- Joins a spot welding gun to the spacer on a robot's wrist.
- Datum: the spacer's front face and the wrist's axis; z up.
- Spacer: six M10 threads on a 125 circle, the first 30° from level; two pressed 8 mm dowels at ±60 across, z -60.
- Two upright plates, 15 thick, carry the gun. Their inner faces are 144 apart and their top edge is at z 82. Each has M10 clearance holes 15 ahead of the datum, at z 54, 16 and -6, and 8 mm slip-fit dowel holes at z 71 and -24.
- A transformer starts 55 ahead of the datum.
- Load: a 100 kg gun, its centre up to 300 mm ahead; three times its weight in an emergency stop.
- The gun must return to the same place after a change.
- Spatter and water about.
- 1,500 a year.

Weight out here costs payload, so I mill the plate from a sawn block of 6061-T6: 144 wide to fill the gap between the uprights, 160 high and 30 thick. The top is flush with theirs, and the bottom reaches below the lowest screw head.

The thickness comes from the edges. M10 threads and 8 mm dowels enter them in the middle, and 30 mm leaves 10 beside each thread. The transformer is still 25 mm away: enough for the screw heads, but not for a key or to draw the 45 mm screws, so the gun must come off before the plate does.

An emergency stop brings 100 × 9.81 × 3 × 0.3 = 880 N m. The two dowels on each side stand 95 apart and could take that alone: 4.6 kN each, or 92 MPa in shear.

The side dowels are pressed into 8 H7 holes here. For a change of gun they are pulled and the side screws taken out; the plate stays on the spacer, and the same dowels bring the gun back to its place. The spacer's dowels slide into 8.03, so the plate comes off and returns to its place. The side threads pass between the six through holes, and the lower side dowel holes end 2 mm short of them. Paint protects the open faces. Those that meet the spacer and the uprights, the seats of the screw heads and all holes are masked, as paint would creep there and let the gun shift.

The model, in CadQuery:

```python
"""Mounting plate. x runs forward along the wrist's axis, with the spacer's front face at x = 135; y runs across, z up."""

import cadquery as cq

PITCH = 1.5  # M10
CLEARANCE = 11  # ISO 273

SPACER_LENGTH = 135
GUN_HALF = 72
GUN_PLATE = 15
MOUNTING_PLATE = (SPACER_LENGTH, 165, -78, 82)  # x, x, z, z
HANGER_SPOTS = [(150, 54), (150, 16), (150, -6)]
MOUNTING_PINS = [(-60, -60), (60, -60)]  # two dowels place the plate on the spacer
HANGER_PIN_SPOTS = [(150, 71), (150, -24)]


def tapped_hole(d, depth):
    """A blind tapped hole with its drill point, sunk from the origin along -z."""
    core, deep = d - PITCH, depth + 2 * PITCH
    return (
        cq.Workplane("XZ")
        .polyline([
            (0, 0), (d / 2, 0), (d / 2, -depth),
            (core / 2, -depth), (core / 2, -deep), (0, -deep - 0.3 * core),
        ])
        .close()
        .revolve(360, (0, 0), (0, 1))
        .val()
    )


x0, x1, z0, z1 = MOUNTING_PLATE
plate = cq.Workplane("XY").box(x1 - x0, 2 * GUN_HALF, z1 - z0, centered=(False, True, False)).translate((x0, 0, z0))

# Mounting screws and pins, from the front face
front = cq.Workplane("YZ", origin=(x1, 0, 0))
plate = plate.copyWorkplane(front).polarArray(125 / 2, 30, 360, 6).hole(CLEARANCE)
plate = plate.copyWorkplane(front).pushPoints(MOUNTING_PINS).cskHole(8.03, 8.83, 90)

# Hanger screws and pins, from both sides
hanger_screw = tapped_hole(10, 30 - GUN_PLATE + 2 * PITCH)
for way in (-1, 1):
    # local x runs up, local y along the part's x axis
    side = cq.Workplane(cq.Plane(origin=(150, way * GUN_HALF, 0), xDir=(0, 0, 1), normal=(0, way, 0)))
    plate = (
        plate.copyWorkplane(side)
        .pushPoints([(z, 0) for x, z in HANGER_SPOTS])
        .cutEach(lambda place: hanger_screw.moved(place), True)
    )
    plate = (
        plate.copyWorkplane(side)
        .pushPoints([(z, 0) for x, z in HANGER_PIN_SPOTS])
        .cskHole(8, 8.8, 90, depth=11)
    )

result = plate
```
